At the rear of a surveying telescope, one piece joins the eyepiece to the tube and holds the cross hairs. Distances are from the tube's end face, outward positive.

- Tube: internal thread M23 x 0.75, 5 mm deep. A prism begins at -7.5 mm.
- A focus ring turns round this place; its bore is 29.8 mm from 0 to 0.8 mm and wider beyond. The sleeve that carries it turns on the tube, is 26 mm inside and 35 mm outside, and ends at -0.15 mm; only the mount keeps it from sliding off.
- Cross-hair cell: 14.4 mm across, from -4 to +4 mm. It must be turned and shifted by 0.3 mm each way, then held by four M2 x 4 set screws.
- A cover ring, internal thread M26 x 0.75, 29 mm outside, lies from +1 to +6 mm and hides those screws. It comes off over the eyepiece's grip.
- Eyepiece: thread M16 x 0.75, 3.5 mm long; its 18.6 mm shoulder seats at +8.5 mm. From +6.6 mm its grip surrounds the mount, with a 19.2 mm bore.
- Stray light must not glint. Outdoors. 2,000 a year.

All of these fits share one axis, so I turn the mount from 6061 bar and anodise it black against glints.

An M23 thread 3.5 mm long goes into the tube, with a relief behind it, so that a 29 mm flange, 1 mm thick, seats hard on the tube's end. The flange clears the focus ring by 0.4 mm and is the stop for the cover ring. It also reaches 1.5 mm over the end of the focus ring's sleeve, all round, and so keeps it on the tube.

The cell's room is bored 15.2 mm, which leaves 0.4 mm all round for centring. A lip with a 10 mm opening keeps the cell from falling toward the prism. Four M2 holes lie at +2.3 mm, in the 24.8 mm relief below the M26 thread. The wall there is 4.8 mm thick, so the 4 mm screws sit 1.2 mm below the surface and the ring runs freely over them.

The nose is 18.6 mm across, to match the eyepiece's shoulder and fit inside its grip. That leaves 1.3 mm of wall round the M16 thread, enough for a hand-tight eyepiece.

The part in FreeCAD (millimetres):

```python
"""Eyepiece mount. Z runs outward along the telescope's axis, with the tube's end face at z = 70; names in _Y are places along Z."""

import math
import FreeCAD as App
import Part
from FreeCAD import Vector


GUIDE_END = 70
MOUNT_THREAD = 23
EYEPIECE_THREAD = 16
MOUNT_D, MOUNT_NOSE, MOUNT_END = 29, 18.6, 78.5
EYEPIECE_RING_Y, RING_THREAD, MOUNT_RELIEF = (GUIDE_END + 1, 76), 26, (24.8, 73.6)  # the ring unscrews over the eyepiece; the reticle's screws lie in its thread's relief: its diameter, and the z where it ends
RETICLE_Y = GUIDE_END - 3
RETICLE_SCREW_Y = 72.3
EYEPIECE_MOUNT = [
    (5, GUIDE_END - 5), (MOUNT_THREAD / 2, GUIDE_END - 5, 0.5), (MOUNT_THREAD / 2, GUIDE_END - 1.5), (10.8, GUIDE_END - 1.5), (10.8, GUIDE_END), (MOUNT_D / 2, GUIDE_END, 0.2), (MOUNT_D / 2, GUIDE_END + 1, 0.2),
    (MOUNT_RELIEF[0] / 2, EYEPIECE_RING_Y[0]), (MOUNT_RELIEF[0] / 2, MOUNT_RELIEF[1]), (RING_THREAD / 2, MOUNT_RELIEF[1]), (RING_THREAD / 2, EYEPIECE_RING_Y[1], 0.4), (MOUNT_NOSE / 2, EYEPIECE_RING_Y[1]),
    (MOUNT_NOSE / 2, MOUNT_END, 0.2), (EYEPIECE_THREAD / 2, MOUNT_END), (EYEPIECE_THREAD / 2, MOUNT_END - 3.5),
    (8.15, MOUNT_END - 3.5), (8.15, MOUNT_END - 5), (7.6, MOUNT_END - 5), (7.6, RETICLE_Y - 1), (5, RETICLE_Y - 1)]
RIGHT, LEFT, BACK, FRONT = Vector(1, 0, 0), Vector(-1, 0, 0), Vector(0, 1, 0), Vector(0, -1, 0)


def rod(d, length, at, way):
    """A round boss or hole from a point."""
    return Part.makeCylinder(d / 2, length, at, way)


def chamfered(section):
    """The corners of a turned section (r, z) or (r, z, chamfer), with the chamfers laid out."""
    points = []
    for before, here, after in zip(section[-1:] + section[:-1], section, section[1:] + section[:1]):
        for other in (before, after) if len(here) > 2 else (None,):
            share = here[2] / math.dist(here[:2], other[:2]) if other else 0
            points.append(tuple(here[k] + ((other[k] - here[k]) * share if other else 0) for k in (0, 1)))
    return points


def turned(section):
    """A section revolved about Z."""
    points = [Vector(r, 0, z) for r, z in chamfered(section)]
    face = Part.Face(Part.makePolygon(points + points[:1]))
    return Part.makeSolid(face.revolve(Vector(0, 0, 0), Vector(0, 0, 1), 360))


mount = turned(EYEPIECE_MOUNT)
for way in (RIGHT, BACK, LEFT, FRONT):
    mount = mount.cut(rod(2, MOUNT_D, Vector(0, 0, RETICLE_SCREW_Y), way))

result = mount
Part.show(result)
```
